A live brass jaw at the front of a welding electrode holder needs an insulating cover underneath and round its nose, so that the holder can be laid on flat earthed steel with the metal at least 3 mm away. Measured from the nose and from the jaw's upper face, the jaw starts at x 7, is 14 mm wide and 7.5 mm deep, widens to 16 mm between x 55 and 61, and has M4 threads from below at x 18.2 and 47, usable up to y −2; welding rods lie across its top in grooves 1.9 mm deep, between x 12 and 40, or lengthwise in one that runs out over the nose. The handle's front face stands behind, at x 64.5 on y 0, its top leaning back 12°. Spatter and arc heat reach the cover, and the yearly number is 100,000.

Hot spatter and a jaw that carries current call for a plastic that doesn't melt. I choose phenolic, compression moulded as an open trough that leaves the mould upward.

It is 22 mm wide at the front, 4 mm beyond the jaw on each side, and its closed nose reaches about 7 mm ahead of the metal. The edge lies at y −4.5 along the grooves, well below any rod. Behind x 48.5 it steps up to y 2 and covers the jaw's flank as far as the handle. The rear face leans with the handle and stops 0.3 mm short of it.

The pocket leaves 0.6 mm round the jaw, and two hollows in its floor leave air under the hot metal. M4 × 8 cheese-head screws seat at y −10, so their tips end at y −2. Their heads, 7 mm wide and 2.6 mm high, lie about 5 mm down in 7.3 mm wells. A round fingertip 8 mm across stops about 3 mm in, 2 mm short of the live heads. Pan heads, 8 mm wide, would need 8.6 mm wells, and there the same fingertip could reach them, 4 to 5 mm down.

CAD program (FreeCAD, mm):

```python
"""Jaw cover."""

from math import radians, tan
import FreeCAD as App
import Part
from FreeCAD import Vector

MOULD_DRAFT = 1.5
CAST_DRAFT = 3
CAST_R = 1.5
JAW_TIP, JAW_HALF = 7, 7
JAW_DEPTH, BAR_HALF, BAR_WIDENS, BAR_END = 7.5, 8, (55, 61), 111
SCREW_CLEAR = 4.5
COVER_HALF, NOSE_HALF, NOSE_BEVEL, NOSE_SLANT, NOSE_DROP, COVER_FULLNESS = 11, 7.2, 6.5, 17, 0.5, 1.25
LOWER_FACE, LOWER_H, LOWER_REAR_HALF, STEP_X, STEP_TOP = -4.5, (13.8, 12.5), 12, (48.5, 50.5), 2
COVER_SCREWS_X, COVER_SEAT, COVER_WELL_D, COVER_PLAY = (18.2, 47), -10, 7.3, 0.6  # the wells take M4 cheese heads and keep a fingertip off them
AIR_X, AIR_W, AIR_FLOOR = [(25, 40), (54, 60)], 8, -13
FRONT_X = 64.5
FRONT_SLANT = 12
FRONT_GAP = 0.3


def slope(degrees):
    return tan(radians(degrees))


def across(x, y=0, slant=0):
    """A plane across the holder, its top leaning back by slant."""
    return App.Placement(Vector(x, y, 0), App.Rotation(Vector(0, 0, 1), -slant))


def arch(plane, half, foot, crown, draft, fullness):
    """A section with straight flanks from foot to 0, and a rounded back from there to crown."""
    base, shoulder = half + slope(draft) * abs(foot), half - slope(draft) * abs(crown)

    def points(*pairs):
        return [plane.multVec(Vector(0, y, -x)) for x, y in pairs]

    flanks = points((-half, 0), (-base, foot), (base, foot), (half, 0))
    edges = [Part.LineSegment(a, b).toShape() for a, b in zip(flanks, flanks[1:])]
    # the back is a conic on each side; fullness is the weight of its shoulder
    for poles in (
        points((half, 0), (shoulder, crown), (0, crown)),
        points((0, crown), (-shoulder, crown), (-half, 0)),
    ):
        conic = Part.BezierCurve()
        conic.setPoles(poles)
        conic.setWeight(2, fullness)
        edges.append(conic.toShape())
    return Part.Wire(edges)


def drafted(corners, top, height, draft):
    """A prism that narrows downward from top; corners are (x, z, radius), the radius negative on inside corners."""
    spots = [Vector(x, 0, z) for x, z, r in corners]
    normals = []
    for a, b in zip(spots, spots[1:] + spots[:1]):
        along = (b - a).normalize()
        normals.append(Vector(along.z, 0, -along.x))

    def outline(y, inset):
        arcs = []
        for i, (x, z, r) in enumerate(corners):
            before, after = normals[i - 1], normals[i]
            both = before + after
            centre = Vector(x, y, z) - both * (r / (1 + before.dot(after)))
            both.normalize()
            arcs.append([centre + n * (r - inset) for n in (before, both, after)])
        edges = []
        for arc, following in zip(arcs, arcs[1:] + arcs[:1]):
            edges.append(Part.Arc(*arc).toShape())
            edges.append(Part.LineSegment(arc[2], following[0]).toShape())
        return Part.Wire(edges)

    return Part.makeLoft([outline(top, 0), outline(top - height, height * slope(draft))], True, True)


def bar_plan(grow=0):
    """The jaw and the wider bar behind it, seen from above."""
    side = [
        (JAW_TIP - grow, JAW_HALF + grow, CAST_R),
        (BAR_WIDENS[0], JAW_HALF + grow, -5),
        (BAR_WIDENS[1], BAR_HALF + grow, 5),
        (BAR_END, BAR_HALF + grow, CAST_R),
    ]
    return [(x, -z, r) for x, z, r in side] + side[::-1]


def above_cover(reach=30):
    """All that lies beyond the lower cover's stepped edge."""
    corners = [
        (-reach, LOWER_FACE),
        (STEP_X[0], LOWER_FACE),
        (STEP_X[1], STEP_TOP),
        (FRONT_X + reach, STEP_TOP),
        (FRONT_X + reach, reach),
        (-reach, reach),
    ]
    outline = Part.makePolygon([Vector(x, y, -reach) for x, y in corners + corners[:1]])
    block = Part.Face(outline).extrude(Vector(0, 0, 2 * reach))
    step_edges = [
        e for e in block.Edges
        if abs(e.CenterOfMass.z) < 1 and STEP_X[0] - 1 < e.CenterOfMass.x < STEP_X[1] + 1
        and LOWER_FACE - 1 < e.CenterOfMass.y < STEP_TOP + 1
    ]
    return block.makeFillet(0.8, step_edges)


def cover_pocket():
    """The jaw's bed in the lower cover, and the air spaces under it."""
    top = 2 * STEP_TOP
    pocket = drafted(bar_plan(COVER_PLAY + top * slope(CAST_DRAFT)), top, top + JAW_DEPTH, CAST_DRAFT)
    for start, end in AIR_X:
        corners = [
            (start, -AIR_W / 2, 2),
            (end, -AIR_W / 2, 2),
            (end, AIR_W / 2, 2),
            (start, AIR_W / 2, 2),
        ]
        air = drafted(corners, -JAW_DEPTH, -JAW_DEPTH - AIR_FLOOR, CAST_DRAFT)
        pocket = pocket.fuse(air)
    return pocket


def wells(floor, d, depth, draft=1):
    """Cored holes that open downward."""
    return [
        Part.makeCone(d / 2 + depth * slope(draft), d / 2, depth, Vector(x, floor - depth, 0), Vector(0, 1, 0))
        for x in COVER_SCREWS_X
    ]


sections = [
    (across(0, LOWER_FACE, -NOSE_SLANT), NOSE_HALF, LOWER_H[0] - NOSE_DROP),
    (across(NOSE_BEVEL, LOWER_FACE), COVER_HALF, LOWER_H[0]),
    (across(FRONT_X + 2, LOWER_FACE), LOWER_REAR_HALF, LOWER_H[1]),
]
shell = Part.makeLoft(
    [arch(plane, half, 8, -depth, MOULD_DRAFT, COVER_FULLNESS) for plane, half, depth in sections], True, True
)
beyond_front = Part.makeBox(20, 80, 80, Vector(0, -40, -40))
beyond_front.Placement = across(FRONT_X - FRONT_GAP, 0, FRONT_SLANT)
screw_holes = [
    Part.makeCylinder(SCREW_CLEAR / 2, 30, Vector(x, 0, 0), Vector(0, -1, 0))
    for x in COVER_SCREWS_X
]

result = shell.cut(beyond_front).cut(above_cover()).cut(cover_pocket())
for tool in wells(COVER_SEAT, COVER_WELL_D, LOWER_H[0]) + screw_holes:
    result = result.cut(tool)
result = result.removeSplitter()
Part.show(result)
```
